We need a moving plate for a gas check valve inside a high-voltage interrupter. Two such valves sit in each of three poles, so 2400 plates a year.

All sizes are from the pole's axis. The seat is a flat machined face with twelve 8.5 mm ports on a 57 mm circle. On the same circle, three shoulder screws at 120° guide the plate: shoulder 5 mm in diameter and 5 mm long, head 9 mm. The plate should lift at least 3 mm. A tube of up to 36 mm passes through the middle. On one of the seats, other ports begin at a diameter of 71 mm and must stay open.

Gas alone opens and shuts the plate, within milliseconds. Take 1 MPa across it when shut. The gas is SF6 with hot, corrosive arc products.

Gas has to throw this plate open and shut in milliseconds, so it should be light, flat and simple. A ring laser-cut from 1.5 mm stainless 304 weighs about 23 g and stands up to the arc products. Tumbling takes off the burr that would hold it off its seat.

The ports reach from 48.5 to 65.5 mm in diameter. The ring runs from 45 to 68 mm, so it laps them by 1.75 mm inside and 1.25 mm outside. It clears the tube, and also the outer ports that begin at 71 mm.

With 1.5 mm of thickness on a 5 mm shoulder, the lift is 3.5 mm. The three guide holes are 5.3 mm, enough play for the plate to tilt slightly without jamming.

At 1 MPa the metal over an 8.5 mm port sees about 1.24 × 1 × 4.25² / 1.5² = 10 MPa, so strength doesn't set the thickness.

The part in build123d (millimetres):

```python
"""Check valve plate."""

from math import cos, radians, sin
from build123d import *

def polar(radius, angle, about=(0, 0)):
    return about[0] + radius * cos(radians(angle)), about[1] + radius * sin(radians(angle))


def circle_of(count, diameter, start=0):
    return [polar(diameter / 2, start + 360 * k / count) for k in range(count)]


VALVE_T = 1.5
VALVE_SCREWS = circle_of(3, 57)
UP = (Align.CENTER, Align.CENTER, Align.MIN)
DOWN = (Align.CENTER, Align.CENTER, Align.MAX)


def level(points, z):
    return [(x, y, z) for x, y in points]


def drill(diameter, depth, *places):
    with Locations(*places):
        Cylinder(diameter / 2, depth, align=DOWN, mode=Mode.SUBTRACT)


def boss(diameter, start, end, at=(0, 0)):
    with Locations((*at, min(start, end))):
        Cylinder(diameter / 2, abs(end - start), align=UP)


bore = 45
outside = 68
screws = VALVE_SCREWS

with BuildPart() as part:
    boss(outside, 0, VALVE_T)
    Hole(bore / 2)
    drill(5.3, VALVE_T, *level(screws, VALVE_T))

result = part.part
```
